- A 120 mm fan stands inside a round cowl and draws air in from the front. This part stops the blown air from returning to the intake round the fan's square frame.
- Datum: the fan's axis and its front face.
- Fan frame: 120 mm square with 6.3 mm corners, bore 115.6 mm, four M4 screws on a 105 mm square.
- Cowl: its inner wall has a radius of 84.2 mm at the datum face and narrows by 0.19 mm per mm forward. Slots about 3 mm wide, inside its ribs, may stay open. It is taken off forward once a year and must not rub.
- A fan guard stands in front on four round legs, 8 mm across, on the same four screws.
- Load: the fan's pressure difference; allow 100 Pa.
- Room air, 10 to 40 °C.
- Quantity: 4,000 a year.

Between the square frame and the round cowl about 7,700 mm² is open (22,060 − 14,370). A flat ring on the fan's front face can shut nearly all of it, so nothing needs to be formed or moulded.

The ring is 166 mm across. That leaves 0.8 mm to the cowl at the ring's front edge, enough for the cowl to slide off, and leaves about 420 mm² of that open, besides the ribs' slots. The bore is 115.6 mm, the same as the fan's, so no edge stands in the stream.

Four 4.5 mm holes take the fan's own screws, and the guard's legs clamp the ring against the frame. It needs no fasteners of its own.

The sheet is 2 mm polycarbonate. It overhangs the frame's flat sides by 23 mm, but 100 Pa on 7,700 mm² is only 0.8 N in all. Polycarbonate is tough enough to be blanked without cracking at the holes, so a steel-rule die cuts outline, bore and holes.

CAD program (CadQuery, mm):

```python
"""Fan shroud."""

import cadquery as cq

CLEAR = {3: 3.4, 4: 4.5, 5: 5.5, 6: 6.6, 8: 9}
FAN_BORE = 115.6
FAN_SCREWS = [(x, y) for x in (-52.5, 52.5) for y in (-52.5, 52.5)]
SHROUD_R, SHROUD_T = 83, 2  # it shuts the way back round the fan, to 0.8 from the cowl

shroud = (
    cq.Workplane("XY")
    .circle(SHROUD_R)
    .circle(FAN_BORE / 2)
    .extrude(SHROUD_T)
    .cut(
        cq.Workplane("XY")
        .pushPoints(FAN_SCREWS)
        .circle(CLEAR[4] / 2)
        .extrude(SHROUD_T)
    )
)

result = shroud
```
